- Long half of the swivel between a wearable chair's two seat pads. It lets the legs stride separately and move apart.
- Datum: the axis of its 4.0 mm steel hinge pin. The axle's axis crosses it at right angles.
- The pin sits in a fork 11.5 mm wide, narrowing to 11.2 at its root, 12 mm behind the pin; the tips reach 13 mm ahead.
- Axle: 6 mm, with a head 11.5 mm across and 2.5 thick inside this part. It turns 63 degrees each way and slides 36 mm.
- A nylon guide closes the open end, its flange resting 63 mm from the datum. Its spigot is 7 mm long and 12.67 mm wide at the flange, tapering by 0.6 degrees a side. A ring groove, 10.4 mm at the root and 2.1 wide, lies 3.2 mm from the flange.
- The axle's head pulls on the guide when the legs part fully. No body weight.
- Sweat and dust; 10,000 a year.

The length inside decides this part. Behind the mouth it must house the 7 mm spigot, 36 mm of slide and the 2.5 mm head; with 0.6 mm to spare, the bore is 46.1 mm deep. It tapers from 12.87 mm at the mouth to 11.9 at the bottom, so the core draws out and the head still has 0.4 mm of play at the narrowest point.

I mould it in PA6, parted along its axis. The eye is 11 mm thick with a 4.2 mm hole, so it runs on the steel pin without a bush. The body is 23 mm across. Crossed ribs stand between diamond pockets, which leave at least 2 mm round the bore.

Two 2 mm steel dowels hold the guide. They pass on either side of it, 6.25 mm off the axis, and lie in its groove. Their holes are reamed to 1.97 mm. Each starts in a flat-bottomed well, since a drill would wander on the round surface. The pockets stop short of these wells.

The model, in CadQuery:

```python
"""Swivel sleeve. The long half. It turns on the axle as the legs stride, and slides on it as they part."""

import math
import cadquery as cq


def sin(degrees):
    return math.sin(math.radians(degrees))


def cos(degrees):
    return math.cos(math.radians(degrees))


def tan(degrees):
    return math.tan(math.radians(degrees))


def polar(centre, radius, degrees):
    return centre[0] + radius * cos(degrees), centre[1] + radius * sin(degrees)


DRAFT = 0.6
PLAY = 0.2  # of a pin that runs in a moulded hole
LEG_PITCH = 131
SMALL_PIN_D = 4
BLOCK_ARM = 22.5
EYE_T, EYE_R, SWIVEL_D = 11, 11, 23
SWIVEL_MESH, SWIVEL_HOLE, SWIVEL_WEB = (3.5, 5.4), (4.8, 7.4), 2.4  # its ribs cross, and are cored down to a web
SWIVEL_HALF = LEG_PITCH / 2 - BLOCK_ARM
SWIVEL_NECK, SWIVEL_COLLAR = 14, 7
AXLE_HEAD_D = 11.5
AXLE_HEAD_T = 2.5
SPREAD = 36  # the swivel slides, so that the pads follow the wearer's width; of some 55, no more fits between its eyes
GUIDE_FLANGE, GUIDE_SPIGOT = 2, 7
KEEPER_HOLE = 1.97
KEEPER_GROOVE_W = 2.1
GUIDE_KEEPER_L, GUIDE_KEEPER_AT, GUIDE_GROOVE_D, KEEPER_WELL_D = 14, 3.2, 10.4, 3.6  # from the sleeve's mouth
GUIDE_KEEPER_R = (GUIDE_GROOVE_D + KEEPER_GROOVE_W) / 2


def cross_rod(diameter):
    """A rod along y, through the eye."""
    return cq.Workplane("XZ", origin=(0, EYE_T, 0)).circle(diameter / 2).extrude(2 * EYE_T)


def diamond_pockets(plane, spots, size, depth):
    """The drafted pins that core a lattice."""
    x, y = size[0] / 2, size[1] / 2
    diamonds = cq.Sketch().push(spots).polygon([(x, 0), (0, y), (-x, 0), (0, -y), (x, 0)])
    return cq.Workplane(plane).placeSketch(diamonds).extrude(depth, taper=DRAFT)


def turned(profile):
    """The profile of (x, radius), turned about the x axis."""
    return cq.Workplane("XY").polyline(profile).close().revolve(360, (0, 0, 0), (1, 0, 0))


def swivel_half(length, bore, bore_from, plain_rows=0):
    """An eye at the origin and a round body along +x, cored from above and below down to a web and to the wall round its bore."""
    top = SWIVEL_D / 2 + 0.5
    above = cq.Plane((0, 0, top), (1, 0, 0), (0, 0, -1))
    along, aside = SWIVEL_MESH
    depth = top - SWIVEL_WEB / 2
    rows = range(int((length - SWIVEL_NECK) // along) - 1 - plain_rows)
    spots = [(SWIVEL_NECK + SWIVEL_COLLAR / 2 + k * along, i * aside) for k in rows for i in range(-2, 3) if (i + k) % 2]

    slot_l = SWIVEL_NECK + EYE_R + 2
    slot_outline = (
        cq.Sketch()
        .push([(SWIVEL_NECK - 1 - slot_l / 2, 0)])
        .rect(slot_l, EYE_T - 5.6)
        .reset()
        .vertices()
        .fillet(1)
    )
    slot = (
        cq.Workplane(above)
        .placeSketch(slot_outline)
        .extrude(depth, taper=DRAFT)
        .cut(cross_rod(SMALL_PIN_D + 4))
    )
    bore_wall = turned([(bore_from - 2.4, 0), (bore_from - 1.5, bore / 2 + 2), (length, bore / 2 + 2), (length, 0)])
    pockets = diamond_pockets(above, [(SWIVEL_NECK, 0), *spots], SWIVEL_HOLE, depth).cut(bore_wall)

    eye_l = SWIVEL_NECK + 1 + SWIVEL_D
    eye_outline = (
        cq.Sketch()
        .circle(EYE_R)
        .polygon([
            polar((0, 0), EYE_R, 85),
            polar((0, 0), EYE_R, -85),
            (SWIVEL_NECK + 1, 1.2 - EYE_R),
            (SWIVEL_NECK + 1, EYE_R - 1.2),
            polar((0, 0), EYE_R, 85),
        ])
        .clean()
    )
    eye_side = cq.Workplane("XZ", origin=(0, EYE_T, 0)).placeSketch(eye_outline).extrude(2 * EYE_T)
    eye = (
        cq.Workplane("XY")
        .moveTo(SWIVEL_NECK + 1 - eye_l / 2, 0)
        .rect(eye_l, EYE_T)
        .extrude(SWIVEL_D / 2, taper=DRAFT)
        .cut(slot)
        .intersect(eye_side)
        .mirror("XY", union=True)
    )
    radius = SWIVEL_D / 2
    return (
        eye
        .union(turned([(SWIVEL_NECK - 0.9, 0), (SWIVEL_NECK + 0.3, radius), (length - 0.5, radius), (length, radius - 0.5), (length, 0)]))
        .cut(pockets)
        .cut(pockets.rotate((0, 0, 0), (1, 0, 0), 180))
        .cut(cross_rod(SMALL_PIN_D + PLAY))
    )


SHORT_HALF = SWIVEL_NECK + SWIVEL_COLLAR
LONG_HALF = 2 * SWIVEL_HALF - SHORT_HALF - GUIDE_FLANGE
SLEEVE_DEPTH = GUIDE_SPIGOT + SPREAD + AXLE_HEAD_T + 0.6
SLEEVE_MOUTH = AXLE_HEAD_D + 2 * PLAY + 2 * SLEEVE_DEPTH * tan(DRAFT)
GUIDE_KEEPERS = [(LONG_HALF - GUIDE_KEEPER_AT, side * GUIDE_KEEPER_R) for side in (1, -1)]  # along z, in the sleeve

sleeve_core = (
    cq.Workplane(cq.Plane((LONG_HALF, 0, 0), (0, 0, -1), (-1, 0, 0)))
    .circle(SLEEVE_MOUTH / 2)
    .extrude(SLEEVE_DEPTH, taper=DRAFT)
)

sleeve = swivel_half(LONG_HALF, SLEEVE_MOUTH, LONG_HALF - SLEEVE_DEPTH, plain_rows=1).cut(sleeve_core)

for way in (1, -1):  # flat-bottomed wells, in which the drill starts square
    wells = (
        cq.Workplane(cq.Plane((0, 0, way * SWIVEL_D / 2), (1, 0, 0), (0, 0, -way)))
        .pushPoints(GUIDE_KEEPERS)
        .circle(KEEPER_WELL_D / 2)
        .extrude((SWIVEL_D - GUIDE_KEEPER_L) / 2, taper=DRAFT)
    )
    sleeve = sleeve.cut(wells)

keeper_holes = (
    cq.Workplane("XY", origin=(0, 0, -SWIVEL_D))
    .pushPoints(GUIDE_KEEPERS)
    .circle(KEEPER_HOLE / 2)
    .extrude(2 * SWIVEL_D)
)

result = sleeve.cut(keeper_holes)
```
